A conduit hangs in a free loop beside a robot's elbow. This part holds the end of the loop above the elbow's servo. Datum: elbow axis, on the forearm's mounting face; distances run away from that face.
- Mounting: two M5 threads in the forearm, 118 mm above the axis and 44 apart, level.
- Conduit: 27 mm across, running square to the face. Its clamp has two M5 holes, 54 apart, and is centred 72 mm from the face with its seat 100 mm above the axis.
- The clamp's screws take nuts underneath.
- The servo below rises to 65 mm above the axis.
- Load: about 20 N at the clamp, in any direction, as the arm swings.
- Dust, two shifts a day; 300 a year.

One bend is enough: a foot on the forearm and a shelf standing out over the servo. That makes it a job for laser and press brake, in 3 mm steel DC01, powder-coated.

The shelf is 70 mm wide, enough for the clamp's holes 54 apart, and reaches 83 mm from the face, 11 past the clamp's centre. At the bend, 20 N on 72 mm makes 1.44 N m. The section there is 70 × 3 mm, so the stress is about 14 MPa, low enough for a load that swings all day.

The shelf's underside lies 97 mm above the axis, 32 over the servo, so the lock nuts have room. The foot's two holes sit 18 mm above the shelf, which leaves the screw heads clear of the bend's 3 mm inside radius.

The part in CadQuery (millimetres):

```python
"""Elbow bracket. It holds the end of the conduit's loop over the servo, close to the elbow's axis; x runs down the forearm's mounting face from midway between the foot's holes, 118 mm above that axis, and z away from the face"""

import cadquery as cq

CLEAR = {3: 3.4, 4: 4.5, 5: 5.5, 6: 6.6, 8: 9, 10: 11, 12: 13.5, 16: 17.5}

SADDLE_SPAN = 54

ELBOW_BRACKET_SPAN = 44
SHEET = 3
BEND_R = 3

ARM_BRACKET_HEAD = 35
ELBOW_BRACKET_SPINE, ELBOW_BRACKET_SADDLE = [(-8, 0), (21, 0), (21, 83)], 72

(toe, _), (back, _), (_, head) = ELBOW_BRACKET_SPINE

bracket = (
    cq.Workplane("XZ")
    .polyline([*ELBOW_BRACKET_SPINE, (back - SHEET, head), (back - SHEET, SHEET), (toe, SHEET)])
    .close()
    .extrude(ARM_BRACKET_HEAD, both=True)
)
bracket = bracket.edges("|Y and >X and <Z").fillet(BEND_R + SHEET)
bracket = bracket.edges(cq.selectors.NearestToPointSelector((back - SHEET, 0, SHEET))).fillet(BEND_R)

bracket = (
    bracket.copyWorkplane(cq.Workplane("XY", origin=(0, 0, SHEET)))
    .pushPoints([(0, ELBOW_BRACKET_SPAN / 2), (0, -ELBOW_BRACKET_SPAN / 2)])
    .hole(CLEAR[5], SHEET)
)
bracket = (
    bracket.copyWorkplane(cq.Workplane("YZ", origin=(back, 0, 0)))
    .pushPoints([(SADDLE_SPAN / 2, ELBOW_BRACKET_SADDLE), (-SADDLE_SPAN / 2, ELBOW_BRACKET_SADDLE)])
    .hole(CLEAR[5], SHEET)
)

result = bracket
```
